Ten coils of a 24 V stepper motor must be kept off the steel of the stator at its front half.

- Datum: the front face of a stack 26 mm long. A second insulator enters from the rear.
- Poles, 2.7 mm wide, stand at 0, 33.12, 73.44, 106.56 and 146.88°, and again 180° on. Slots reach out to 37.8 mm diameter. Pole shoes are 5.4 mm wide and their backs lie 13.7 mm from the axis.
- Each coil has 50 turns of 0.265 mm wire, needle-wound under tension, between radii of 14.5 and 17.4 mm. Its end turns stand 2.4 mm off the stack at the inner radius and 3.2 mm at the outer.
- Five wires cross half way round the front at 18.4 mm radius.
- A 25 mm rotor turns inside. The end cap leaves 38.6 mm diameter, 3.5 mm deep.
- Flame-retardant; 5,000 a year.

One moulding in PA6 V0 covers the front ends of the poles and lines the front half of all ten slots, so nothing has to be folded in by hand before winding.

- The liners reach 12.8 mm down the slots. With the same length from the rear they stop 0.4 mm apart and cannot hold each other off the stack.
- Liner walls are 0.65 mm, with 0.05 mm of play to the steel at the root. They lean by 0.5°, which frees them from the mould and leads them into the slots.
- Lips cover the backs of the shoes and pass their edges by 0.5 mm, but leave the slot mouths open for the needle.
- The flange is 0.7 mm thick. Its 25.6 mm bore clears the rotor.
- Tabs on both sides of each coil hold the end turns. The inner ones rise to 2.8 mm. At that height the outer ones would be 0.4 mm lower than the coil beside them, and its last turns could slip over. So they rise to 3.4 mm, 0.2 mm above the coil, which still fits in the cap's 3.5 mm. The outer tabs also keep the crossing wires away from the coils.

The part in CadQuery (millimetres):

```python
"""Front insulator. Flange on the stack at z = 0, ten liners down the slots, and tabs that hold the end turns."""

import cadquery as cq
from math import cos, hypot, radians, sin, sqrt, tan

rotor_d = 25
rotor_teeth = 50
tooth_pitch = 360 / rotor_teeth
narrow_step, wide_step = (4 + 3 / 5) * tooth_pitch, (5 + 3 / 5) * tooth_pitch
pole_angles = [half + (k + 1) // 2 * narrow_step + k // 2 * wide_step for half in (0, 180) for k in range(5)]
pole_width = 2.7
shoe_back = 13.7
yoke_d = 37.8
slot_fillet = 0.4
liner_wall = 0.65
liner_gap, liner_length, liner_draft, liner_fillet = 0.05, 12.8, 0.5, 0.2
liner_lean = liner_length * tan(radians(liner_draft))
liner_root = liner_gap + liner_wall
liner_t, liner_levels = liner_root + liner_lean, ((0, 0), (-liner_length, liner_lean))
liner_lip, flange_t, flange_bore, flange_d = 6.4, 0.7, 25.6, 37.8
tab_t = 0.7
tab_height = 2.8
outer_tab_width = 3
coil_gap = 0.05
coil_from = shoe_back + liner_t + coil_gap
coil_length = 2.8
coil_to = coil_from + coil_length


def polar(r, angle):
    return r * cos(radians(angle)), r * sin(radians(angle))


def on_pole(angle, along, across):
    """A point that is given along and across the pole at that angle."""
    (x, y), (dx, dy) = polar(along, angle), polar(across, angle + 90)
    return x + dx, y + dy


slots = list(zip(pole_angles, [*pole_angles[1:], 360]))


def slot_outline(first, second, inset, shoe, z=0, corner=slot_fillet, mouth=True):
    """The winding slot between the poles at two angles, drawn in by inset, with its mouth between shoes of that width."""
    side, back, r = pole_width / 2 + inset, shoe_back + inset, yoke_d / 2 - inset
    wall = [(sqrt(r ** 2 - side ** 2), side), (back, side), (back, shoe / 2), *([(rotor_d / 2 - 1, shoe / 2)] if mouth else [])]
    points = [*(on_pole(first, u, v) for u, v in wall), *(on_pole(second, u, -v) for u, v in reversed(wall))]
    slot = cq.Workplane().polyline(points).threePointArc(polar(r, (first + second) / 2), points[0]).wire().val()
    corners = [v for v in slot.Vertices() if any(hypot(v.X - x, v.Y - y) < 0.01 for x, y in points[:2] + points[-2:])]
    return slot.fillet2D(corner, corners).moved(cq.Location((0, 0, z)))


def liner_room(first, second):
    """The room for the wire inside one liner."""
    outlines = [slot_outline(first, second, liner_root + less, liner_lip + 2 * less, z, liner_fillet) for z, less in liner_levels]
    return cq.Workplane(obj=cq.Solid.makeLoft(outlines, True))


def slot_liner(first, second):
    """A channel of even wall that narrows toward its tip, down one slot from z = 0."""
    outlines = [slot_outline(first, second, liner_gap + less, liner_lip + tab_t, z, mouth=False) for z, less in liner_levels]
    return cq.Workplane(obj=cq.Solid.makeLoft(outlines, True)).cut(liner_room(first, second))


def on_poles(start, end, width):
    """A rectangle on every pole, from start to end along it."""
    places = [
        cq.Location((0, 0, 0), (0, 0, 1), angle) * cq.Location(((start + end) / 2, 0, 0))
        for angle in pole_angles
    ]
    return cq.Sketch().push(places).rect(end - start, width)


outer_height = 3.4  # above the end turns, which rise to 3.2 at their outer side

insulator = (
    cq.Workplane()
    .circle(flange_d / 2)
    .circle(flange_bore / 2)
    .extrude(flange_t)
    .newObject([slot_outline(first, second, liner_root, liner_lip, corner=liner_fillet) for first, second in slots])
    .toPending()
    .cutBlind(flange_t)
)
for first, second in slots:
    insulator = insulator.union(slot_liner(first, second))

tab_plane = cq.Workplane(origin=(0, 0, flange_t))
inner_tabs = tab_plane.placeSketch(
    on_poles(shoe_back + liner_root - tab_t, shoe_back + liner_root, liner_lip)
).extrude(tab_height - flange_t)
outer_tabs = tab_plane.placeSketch(
    on_poles(coil_to + coil_gap, coil_to + coil_gap + tab_t, outer_tab_width)
).extrude(outer_height - flange_t, taper=liner_draft)

result = insulator.union(inner_tabs).union(outer_tabs)
```
